We need a carrier for the control electronics of a driverless truck, directly above its battery. The bay is 1,160 mm wide and 294 mm deep between welded steel walls. The battery slides in sideways with its top 8 mm below the carrier, so nothing may hang down except the battery plug.

Positions are x from the bay's centre and y from its front wall. All units have 5 mm flanges for M6, with holes 8 mm in from the edges.
- Computer 230 × 150 at (−400, 206) and safety controller 260 × 110 at (−150, 216): four corners each.
- Switch 120 × 80 at (55, 226), converter 170 × 95 at (210, 221), fuse box 90 × 70 at (530, 196): two opposite corners each, the one toward −x and the front wall and the one diagonally across.
- Circuit board at (400, 216): six M3 standoffs at x 0 and ±74, y ±44.
- Plug at (−500, 66): body 84 × 36 passes through, M6 at y ±38.

Together they weigh about 5 kg. 150 a year.

Five kilograms is no load for a plate welded in on all sides, so the screws set the thickness. Nothing may hang down over the battery, so nuts are out and every thread has to end inside the plate. In 8 mm of S355 an M6 × 12 screw through a 5 mm flange engages 7 mm, more than its own diameter, and stays 1 mm short of the underside. The M3 standoffs' 6 mm studs fit as well.

The plate is 1,158 × 292 mm, 1 mm less than the bay on each side, and its edges are welded to all four walls. At the bay's full 1,160 × 294 mm it would have no play and would not drop in between walls that already stand; the weld bridges the 1 mm. The holes are placed from the bay, not from the plate's edges. The laser cuts the outline and the plug opening and marks the hole centres in one pass. Tapping holes of 5 and 2.5 mm are too narrow to cut cleanly through 8 mm of steel, so they are drilled, then tapped: sixteen M6 and six M3. The opening is 86 × 38 mm, which leaves the plug 1 mm all round. Flat plate needs no tooling, and a change of controller only changes the cutting file.

The part in CadQuery (millimetres):

```python
"""Shelf. x runs from the bay's centre; the bay's front wall is at y = 424, and z = 0 is the underside."""

import cadquery as cq

HALF = 600
SIDE_T = 20
INSIDE = HALF - SIDE_T
BULKHEAD_Y = 424
WALL_Y = 728
WALL_T = 10
SHELF_T = 8
SHELF_PLAY = 1  # on each side, to drop in between the standing walls; the weld bridges it
PLUG_AT = (-500, 490)
PLUG = (84, 36)
COMPUTER = (230, 150, 60)
SAFETY = (260, 110, 70)
SWITCH = (120, 80, 35)
CONVERTER = (170, 95, 45)
FUSE_BOX = (90, 70, 40)
ON_SHELF = {COMPUTER: [(-400, 630)], SAFETY: [(-150, 640)], SWITCH: [(55, 650)], CONVERTER: [(210, 645)], FUSE_BOX: [(530, 620)]}
FLANGE_W = 16
BOARD_AT = (400, 640)
BOARD_HOLES = [(x, y) for x in (-74, 0, 74) for y in (-44, 44)]
EARS = [(-38, 0), (38, 0)]


def moved(points, x, y):
    return [(x + u, y + v) for u, v in points]


def feet(size):
    """The screw holes of an electric unit: four on a large one, two on a small one."""
    x, y = size[0] / 2 - FLANGE_W / 2, size[1] / 2 - FLANGE_W / 2
    return [(-x, -y), (x, y), (x, -y), (-x, y)][: 4 if size[0] > 200 else 2]


def all_feet(units):
    return [p for size, places in units.items() for at in places for p in moved(feet(size), *at)]


front, back = BULKHEAD_Y + SHELF_PLAY, WALL_Y - WALL_T - SHELF_PLAY

plug_opening = (
    cq.Workplane("XY")
    .box(PLUG[0] + 2, PLUG[1] + 2, SHELF_T, centered=(True, True, False))
    .edges("|Z")
    .fillet(6)
    .translate((*PLUG_AT, 0))
)

result = (
    cq.Workplane("XY")
    .moveTo(0, (front + back) / 2)
    .rect(2 * (INSIDE - SHELF_PLAY), back - front)
    .extrude(SHELF_T)
    .cut(plug_opening)
    .pushPoints(moved([(v, u) for u, v in EARS], *PLUG_AT) + all_feet(ON_SHELF))
    .circle(6 / 2)
    .cutBlind(SHELF_T)
    .pushPoints(moved(BOARD_HOLES, *BOARD_AT))
    .circle(3 / 2)
    .cutBlind(SHELF_T)
)
```
